The piece links a robot's forearm to its tilting hand. Positions are from the point where roll and tilt axes cross. At 232 mm behind is the roll reducer's output, Ø180 with twelve M10 threads on Ø158; at 62 mm to the right is the tilt reducer's, Ø150, its twelve M10 screws on Ø126 coming from outside.

A shaft sleeve slides in from behind: Ø80, then a Ø90 pilot from 172 to 222 mm, then a Ø112 collar with six M5 screws on Ø101. A second sleeve, Ø56 with a Ø61 collar 45 mm to the left, is pressed in from inside.

The hand swings 125° either way and leaves 55 mm above and below the roll axis, from 90 to 180 mm behind, but only 52.7 mm at 64 mm behind, where a Ø78 boss of the hand comes nearest. It carries 210 kg, and the tilt drive peaks at 3,400 N m. Gears inside run in grease; coolant splashes outside. 1,500 a year.

The body is a hollow elbow with machined seats on three sides. I sand-cast it in ductile iron on one core: it is tough, and it expands much like the steel sleeves in it.

The neck is Ø120 to 124, cut to 100 mm across flats so that the hand passes with 2.7 mm to spare, at its boss 64 mm behind. That is little between two cast faces: gauge it on the first castings. Where the flats meet the Ø90 bore, the wall is only 5 mm. The moment there is 3,400 + 210 × 9.81 × 0.178 = 3,770 N m; on a section modulus of about 94 cm³ that is 40 MPa, low for this iron.

The rear flange is Ø212. Its screws go in from the front, outside the neck, so the wrist comes off without being opened. Both reducers sit in shallow recesses that centre them, with O-ring grooves against loss of grease. The knuckle's room widens to Ø120 for the gears, behind walls of about 8 mm. The left seat has its shoulder inside, so gear thrust pushes the sleeve home.

The model, in build123d:

```python
"""Wrist body."""

import math
from collections import namedtuple
from dataclasses import dataclass
from functools import cache
from build123d import *

CUT = Mode.SUBTRACT
X, Y, Z = Vector(1, 0, 0), Vector(0, 1, 0), Vector(0, 0, 1)
PITCH = {4: 0.7, 5: 0.8, 6: 1, 8: 1.25, 10: 1.5, 12: 1.75, 16: 2, 17: 1, 20: 2.5, 25: 1.5, 30: 2, 40: 1.5}
CLEARANCE = {4: 4.5, 5: 5.5, 6: 6.6, 8: 9, 10: 11, 12: 13.5, 16: 17.5}
HEAD = {4: (7, 3), 5: (8.5, 4), 6: (10, 5), 8: (13, 6), 10: (16, 8), 12: (18, 10), 16: (24, 14)}  # cap screws: across, key
Drilled = namedtuple("Drilled", "at along d depth tap tap_depth reamed", defaults=(0, 0, False))
Seat = namedtuple("Seat", "at up d height cored lead", defaults=(0, 0))  # a round machined face or bore, from its floor up
Groove = namedtuple("Groove", "at up bore cord")  # for an O-ring in a face: squeezed 24%, filled 77%


def frame(at, z=Z, x=None):
    """A place with its Z along z."""
    z = Vector(z)
    return Plane(at, x if x is not None else (Y if abs(z.X) > 0.9 else (X - z * z.X)), z).location


def z_of(place):
    return Plane(place).z_dir


def polar(r, degrees, centre=(0, 0)):
    return centre[0] + r * math.cos(math.radians(degrees)), centre[1] + r * math.sin(math.radians(degrees))


def circle_of(place, d, count, start=0):
    return [place * Pos(*polar(d / 2, start + k * 360 / count)) for k in range(count)]


def oblong(x0, x1, y0, y1, r=0):
    return [(x0, y0, r), (x1, y0, r), (x1, y1, r), (x0, y1, r)]


def corner(before, at, after):
    """Start, middle and end of the radius at a corner (x, y, r), or the corner alone."""
    p = Vector(*at[:2])
    if len(at) < 3 or not at[2]:
        return [p]
    a, b = (Vector(*before[:2]) - p).normalized(), (Vector(*after[:2]) - p).normalized()
    half = math.acos(a.dot(b)) / 2
    return [p + a * (at[2] / math.tan(half)), p + (a + b).normalized() * (at[2] / math.sin(half) - at[2]), p + b * (at[2] / math.tan(half))]


def sketch(points):
    """A face from corners (x, y) or (x, y, radius)."""
    corners = [corner(points[k - 1], p, points[(k + 1) % len(points)]) for k, p in enumerate(points)]
    edges = []
    for here, there in zip(corners, corners[1:] + corners[:1]):
        if len(here) == 3:
            edges.append(Edge.make_three_point_arc(*here))
        if (there[0] - here[-1]).length > 1e-6:
            edges.append(Edge.make_line(here[-1], there[0]))
    return Face(Wire(edges))


def prism(outline, z0, z1, place=Location()):
    face = outline if isinstance(outline, Face) else sketch(outline)
    return Solid.extrude(face, (0, 0, z1 - z0)).moved(place * Pos(0, 0, z0))


def rod(d, z0, z1, place=Location()):
    return Solid.make_cylinder(d / 2, z1 - z0, Plane(place * Pos(0, 0, z0)))


def spun(outline, place=Location()):
    """An outline (radius, z, corner radius) revolved about Z of the place."""
    return Solid.revolve(sketch(outline).moved(Plane.XZ.location), 360, Axis.Z).moved(place)


def ring(bore, d, z0, z1, place=Location()):
    return spun(oblong(bore / 2, d / 2, z0, z1), place)


def groove_sizes(g):
    return g.bore - 0.7 * g.cord, g.bore + 2 * g.cord, 0.76 * g.cord


def groove(place, z, bore, cord):
    return Groove((place * Pos(0, 0, z)).position, z_of(place), bore, cord)


def cutters(cuts):
    """The solids that holes, seats and grooves take away."""
    out = []
    for c in cuts:
        if isinstance(c, Seat):
            r = c.d / 2
            mouth = [(r, c.height - c.lead), (r + c.lead, c.height), (r + c.lead, c.height + 0.5), (0, c.height + 0.5)] if c.lead else [(r, c.height), (0, c.height)]
            out.append(spun([(0, 0), (r, 0), *mouth], frame(c.at, c.up)))
        elif isinstance(c, Groove):
            inner, outer, deep = groove_sizes(c)
            out.append(ring(inner, outer, -deep, 0.5, frame(c.at, c.up)))
        else:
            thread = [(c.tap / 2, -0.5), (c.tap / 2, c.tap_depth), (c.d / 2, c.tap_depth)] if c.tap else [(c.d / 2, -0.5)]
            out.append(spun([(0, -0.5), *thread, (c.d / 2, c.depth), (0, c.depth + 0.3 * c.d)], frame(c.at, c.along)))
    return out


def drilled(places, d, depth, reamed=False):
    """Holes that go in against Z of each place."""
    return [Drilled(p.position, -z_of(p), d, depth, reamed=reamed) for p in places]


def tapped(places, size, depth):
    return [Drilled(p.position, -z_of(p), round(size - PITCH[size] + 0.01, 1), depth + 2 * PITCH[size], size, depth) for p in places]


def seat(place, z, d, height, cored=0, lead=0):
    return Seat((place * Pos(0, 0, z)).position, z_of(place), d, height, cored, lead)


@dataclass
class Screws:
    """A set of cap screws: where their heads bear, and how much they clamp. Holes come in the coordinates of the piece at `own`."""
    places: list
    d: int
    length: int
    grip: float

    def seen(self, own, z=0):
        return [own.inverse() * p * Pos(0, 0, z) for p in self.places]

    def clear(self, own=Location(), more=0.5):
        return drilled(self.seen(own), CLEARANCE[self.d], self.grip + more)

    def tapped(self, own=Location(), depth=None):
        return tapped(self.seen(own, -self.grip), self.d, depth or math.ceil(self.length - self.grip + 1.5 * PITCH[self.d]))

    def sunk(self, depth, own=Location()):
        return [seat(p, 0, HEAD[self.d][0] + 2, depth) for p in self.seen(own)]

    def on(self, *owners):
        return Screws([o * p for o in owners for p in self.places], self.d, self.length, self.grip)


J2_OUT, J2_UP = 312, 670
LOWER_ARM, ELBOW_OFFSET, FOREARM, WRIST_LENGTH = 1075, 225, 1280, 235
DIP = 27
ARM = Pos(0, J2_OUT, J2_UP)
ELBOW = ARM * Pos(0, 0, LOWER_ARM) * Rot(-DIP, 0, 0)
WRIST = ELBOW * Pos(0, FOREARM, ELBOW_OFFSET)
HAND = WRIST * Rot(DIP, 0, 0)
RIGHT, LEFT = frame((0, 0, 0), X), frame((0, 0, 0), -X)  # sketches on RIGHT are (y, z)
AHEAD, BEHIND = frame((0, 0, 0), Y), frame((0, 0, 0), -Y)  # sketches on BEHIND are (x, z)
DOWN = frame((0, 0, 0), -Z)
J3_UP_ARM = Pos(0, 0, LOWER_ARM)
J4_AHEAD = Pos(0, 0, ELBOW_OFFSET) * AHEAD
STOCK = 4  # machining stock on castings
Reducer = namedtuple("Reducer", "d flange pilot back nose carrier face hollow ratio")  # z = 0 is the case's flange, the carrier's face is at +z
J2_REDUCER = Reducer(395, 40, 345, 45, 78, 300, 95, 56, 201)
J3_REDUCER = Reducer(370, 26, 320, 52, 62, 280, 78, 56, 192)
J4_REDUCER = Reducer(260, 40, 210, 30, 55, 180, 63, 62, 57)
J5_REDUCER = Reducer(238, 22, 196, 8, 90, 150, 95, 54, 57)
J6_REDUCER = Reducer(222, 22, 182, 20, 36, 150, 43, 40, 57)
BASE_TOP, CHEEK_FACE, ELBOW_FACE, FOREARM_END, J5_FLANGE, J6_FACE = 200, 30, 192, 985, 157, 172
J4_CASE = ELBOW * J4_AHEAD * Pos(0, 0, FOREARM_END)
J5_CASE, J5_CARRIER = (link * LEFT * Pos(0, 0, -J5_FLANGE) for link in (HAND, WRIST))
ARM_J2_SEAT = CHEEK_FACE + J2_REDUCER.face
ARM_J3_SEAT = ELBOW_FACE + J3_REDUCER.face
NECK_SEAT, J5_SEAT = FOREARM - FOREARM_END - J4_REDUCER.face, J5_FLANGE - J5_REDUCER.face
FACE_SEALS = [groove(Location(), BASE_TOP, 280, 3), groove(RIGHT, -ARM_J2_SEAT, 210, 3), groove(J3_UP_ARM * RIGHT, -ARM_J3_SEAT, 190, 3),
              groove(BEHIND, NECK_SEAT, 128, 3), groove(RIGHT, J5_SEAT, 142, 2), groove(DOWN, WRIST_LENGTH - J6_FACE - J6_REDUCER.face, 75, 3)]


def bolt_ring(unit, z, circle, count, d, length, grip, way=Location()):
    return Screws(circle_of(unit * Pos(0, 0, z) * way, circle, count, 180 / count), d, length, grip)


J4_CARRIER_BOLTS = bolt_ring(J4_CASE, J4_REDUCER.face + 19, 158, 12, 10, 35, 19)
J5_CARRIER_BOLTS = bolt_ring(J5_CARRIER, 10, 126, 12, 10, 100, J5_REDUCER.face - 10, DOWN)
STUBS_AT = WRIST * BEHIND
SLEEVE_SEAT = 90
SLEEVE_LAND = 172
SLEEVE_COLLAR = 222
COLLAR_D = 112
COLLAR_THICK = 4
COLLAR_CIRCLE = 101
STUB_SLEEVE_SCREWS = bolt_ring(STUBS_AT, SLEEVE_COLLAR + COLLAR_THICK, COLLAR_CIRCLE, 6, 5, 16, COLLAR_THICK)
UPPER_SEAT = 56
UPPER_COLLAR = 45
NECK_D, NECK_FLATS, KNUCKLE_D = 124, 100, 136
WRIST_NIPPLES = [frame((NECK_D / 2 + 1, -140, 0), X)]
WRIST_PLUGS = [BEHIND * Rot(0, 0, 60) * frame((106, 0, 223), X)]
NECK_PLUG, NECK_PLUG_D = Pos(0, -125, NECK_FLATS / 2), 25


def grease_port(places, depth):
    return [h._replace(depth=depth) for h in tapped(places, 10, 12)]


def on_rim(joint, r, degrees, z):
    return joint * Rot(0, 0, degrees) * frame((r, 0, z), X)


def zero_hole(joint, r, degrees, z):
    """For mastering: each joint has one in both its links, and a gauge with two pins enters them only at the joint's zero"""
    return drilled([on_rim(joint, r, degrees, z)], 6, 8, True)


def machined(skin, room, seats, holes):
    with BuildPart() as casting:
        add(skin)
        add(room, mode=CUT)
        large = [s for s in seats if isinstance(s, Seat) and s.d > 30]
        for cutter in cutters(large):
            add(cutter, mode=CUT)
        if small := [s for s in seats if s not in large]:
            add(cutters(small), mode=CUT)
        add(cutters(holes), mode=CUT)
    return casting.part


def boss(place, d, depth):
    return rod(d, -depth, 0, place)


@cache
def wrist_body_skin():
    with BuildPart() as skin:
        add(spun([(0, 20), (NECK_D / 2 - 2, 20), (NECK_D / 2, 209.2, 5), (106, 210.2, 6), (106, NECK_SEAT + 5), (0, NECK_SEAT + 5)], BEHIND))
        # Scallops that let the J6 housing swing 125 degrees
        for side in (1, -1):
            add(prism([(0, side * NECK_FLATS / 2), (-186, side * NECK_FLATS / 2, 20), (-204, side * 68), (0, side * 68)], -70, 70, RIGHT), mode=CUT)
        add(spun([(0, -J5_SEAT), (21, -J5_SEAT), (KNUCKLE_D / 2, 1.2 - J5_SEAT, 14), (KNUCKLE_D / 2, 28, 6), (82, 42, 4), (82, J5_SEAT + 4), (0, J5_SEAT + 4)], RIGHT * Rot(0, 0, 45)))
        add([boss(p, 20, 8) for p in WRIST_NIPPLES])
    return skin.part


@cache
def wrist_body_room():
    with BuildPart() as room:
        add(spun([(0, -80), (24.5, -80), (24.5, 2 - UPPER_COLLAR), (46.5, 2 - UPPER_COLLAR, 8), (60, -22, 30), (60, 18, 30), (51, 38, 6), (51, 65), (72, 65), (72, 85), (0, 85)], RIGHT))
        add(spun([(0, 28), (42.5, 28, 5), (42.5, NECK_SEAT + 3), (87, NECK_SEAT + 3), (87, 255), (0, 255)], BEHIND * Rot(0, 0, 90)))
    return room.part


WRIST_BODY_SEATS = [seat(BEHIND, NECK_SEAT, J4_REDUCER.carrier, 5, 80, 1), seat(BEHIND, SLEEVE_COLLAR, COLLAR_D + 3, NECK_SEAT - SLEEVE_COLLAR, 84),
                    seat(BEHIND, SLEEVE_LAND - 7, SLEEVE_SEAT, SLEEVE_COLLAR - SLEEVE_LAND + 7, 84, 1), seat(RIGHT, J5_SEAT, J5_REDUCER.carrier, 4, 100, 1),
                    seat(RIGHT, -UPPER_COLLAR, 64, 3, 47), seat(RIGHT, -J5_SEAT - 1, UPPER_SEAT, J5_SEAT + 1 - UPPER_COLLAR, 47), *FACE_SEALS[3:5]]
BOLT_FACE, BOLT_FACE_D = NECK_SEAT - J4_CARRIER_BOLTS.grip, 138
WRIST_BODY_HOLES = [*drilled([p * DOWN for p in J4_CARRIER_BOLTS.seen(WRIST, -J4_CARRIER_BOLTS.grip)], CLEARANCE[10], 24), *J5_CARRIER_BOLTS.tapped(WRIST), *tapped(WRIST_NIPPLES, 10, 26),
                    *grease_port(WRIST_PLUGS, 52), *tapped([NECK_PLUG], NECK_PLUG_D, 16), *STUB_SLEEVE_SCREWS.tapped(WRIST), *zero_hole(BEHIND, 106, 90, 224), *zero_hole(RIGHT, 82, 90, 53)]

bolt_face = ring(BOLT_FACE_D, 220, BOLT_FACE - STOCK, BOLT_FACE, BEHIND)

result = machined(wrist_body_skin(), [wrist_body_room(), bolt_face], WRIST_BODY_SEATS, WRIST_BODY_HOLES)
```
